Inside a mower's front caster wheel, this piece joins the rubber tyre to the bearings. Distances are from the wheel's middle plane.

- Bearings: two 608 (8 × 22 × 7), outer faces at ±20. Their inner rings are spaced on the axle.
- Tyre: bore about 84 mm, to be stretched on; its foot is 41 mm wide and must not creep sideways.
- A flat cover, 90 across with a 28 mm hole, closes the open side from 20.5 to 23. It has six countersunk 2.9 mm screws on a 68 circle.
- The caster's arm passes at 27 on the open side. On the closed side a scraper's tip comes to 23.6, about 41 mm from the axis.
- Load: a 240 N push against a root, shared by the bearings.
- Mud, water and wound-up grass.

6,000 a year are needed.

This is a hub tube inside a drum, open on one side for the mould's core and later closed by the cover. PA6-GF30 holds the bearings firmly: 120 N on each seat is only 0.8 MPa.

Moulded seats would not be round enough, so both are cored small and bored to 21.94 mm, 0.06 mm under the bearing. Shoulders at ±13 locate the outer rings. The drum is 86 mm across, which stretches the tyre by about 2 mm. On the closed side a 90 mm flange holds the tyre sideways, as the cover does on the other.

The drum's wall is 2 to 2.8 mm thick and the closed side 2.5 mm. The hub tube and its bore run on to -23, flush with the closed side, so that the joint between them is at least 2.5 mm thick. The 240 N push, 22 mm away, bends this joint with 5.2 N m: about 50 MPa, where moist PA6-GF30 bears about 100. A tube that stopped at -21, just past the bearing, would hang on a neck 1.1 mm thick, at some 250 MPa. Six posts inside take the cover's screws in pilots 10.5 mm deep, and each is hollowed from the back against sink marks. A small flat on the flange keeps the gate's stub away from the tyre.

The model, in CadQuery:

```python
"""Caster core. About Z, open toward +z."""

import math
import cadquery as cq

SKIN = 2.5
PILOT_D = {2.2: 1.7, 2.9: 2.3, 3.5: 2.8, 4.2: 3.3}
SKIN_COVE = 1.2
GATE_ROOM = 0.7
CASTER_R = 50
CASTER_W, CORE_R = 48, 43
BEARING_AT = 20  # outer faces of a caster's two 608 bearings
CORE_HALF, CORE_SEAT = CASTER_W / 2 - 1, 21.94  # bored tight for the bearings
CORE_GATE_X = CORE_R + 2 - GATE_ROOM  # a flat on the flange keeps the gate off the tyre


def posts(d, z0, z1, draft):
    """Round bosses or core pins at the six screws, d across at z0, that narrow by the draft toward z1."""
    length = abs(z1 - z0)
    tip = d / 2 - length * math.tan(math.radians(draft))
    post = cq.Solid.makeCone(d / 2, tip, length, cq.Vector(0, 0, z0), cq.Vector(0, 0, math.copysign(1, z1 - z0)))
    return cq.Workplane("XY").polarArray(34, 0, 360, 6).eachpoint(lambda loc: post.moved(loc))


h, seat = CORE_HALF, BEARING_AT
mouth = CORE_SEAT / 2

# The hub tube ends flush with the closed side, which joins it in full thickness
core = (
    cq.Workplane("XZ")
    .polyline([
        (mouth, -h), (CORE_R + 2, -h), (CORE_R + 2, SKIN - h), (CORE_R, SKIN - h), (CORE_R - 0.4, h - SKIN),
        (CORE_R - 2.4, h - SKIN), (CORE_R - 2.8, SKIN - h), (14, SKIN - h), (13.4, seat + 1), (mouth, seat + 1),
        (mouth, seat - 7), (9.6, seat - 7), (9.9, 7 - seat), (mouth, 7 - seat),
    ])
    .close()
    .revolve(360, (0, 0, 0), (0, 1, 0))
)
# Coves where the floor meets the rim and the hub
core = (
    core.edges("%CIRCLE")
    .filter(lambda e: abs(e.Center().z - (SKIN - h)) < 0.01 and e.radius() < CORE_R - 1)
    .fillet(SKIN_COVE)
)
core = core.cut(
    cq.Workplane("XY")
    .box(CASTER_R - CORE_GATE_X, 2 * CORE_R, SKIN, centered=(False, True, False))
    .translate((CORE_GATE_X, 0, -h))
)
core = core.union(posts(6, h - SKIN, 1 - h, -0.6))
core = core.cut(posts(PILOT_D[2.9] + 0.1, h - SKIN, h - SKIN - 10.5, 0.55))
core = core.cut(posts(4, -h, h - 15.5, 1))

result = core
```
